Three ball bearings carry the hub of a powered knee joint on a fixed axle 11.99 mm in diameter. This part keeps the inner ring of a 12 × 24 × 6 bearing 6.4 mm from that of a 12 × 28 × 8 bearing, while an M6 screw at the axle's end clamps all the inner rings in one stack with about 6 kN. The inner rings measure 15.8 and 17.1 mm outside, and beyond them lie the seals. The hub turns around the part with a bore of 21 mm at its narrowest. It stands still, indoors and dry, and 40 are made a year.

Only the inner rings may be touched, so the outside is 15 mm: 0.4 mm a side inside the smaller ring's edge, and 3 mm clear of the turning hub. The bore of 12.1 mm slides over the axle, which already centres the bearings, so the sleeve needs no close fit there.

Its length of 6.4 mm is the one size that matters, because it sets where the outer bearing sits. Both faces are therefore turned square to the bore.

A 0.3 mm chamfer at each end of the bore helps it onto the axle. It leaves 50 mm² of end face, which 6 kN loads to 120 MPa. Stainless 303 bears that, turns cleanly and doesn't rust beside the steel rings.

The part in CadQuery (millimetres):

```python
"""Bearing sleeve."""

import cadquery as cq

HUB_LOW = 7.5
HUB_TOP = 33.9
PAIR_TOP, SINGLE_LOW = HUB_LOW + 2 * 6, HUB_TOP - 8  # levels along the axle: the sleeve runs from the top of two 6901 (12 x 24 x 6), at 19.5, to the foot of a 6001 (12 x 28 x 8), at 25.9
SLEEVE_D, SLEEVE_BORE = 15, 12.1
BORE_CHAMFER = 0.3

result = (
    cq.Workplane("XY", origin=(0, 0, PAIR_TOP))
    .circle(SLEEVE_D / 2)
    .circle(SLEEVE_BORE / 2)
    .extrude(SINGLE_LOW - PAIR_TOP)
    .edges(cq.selectors.RadiusNthSelector(0))
    .chamfer(BORE_CHAMFER)
)
```
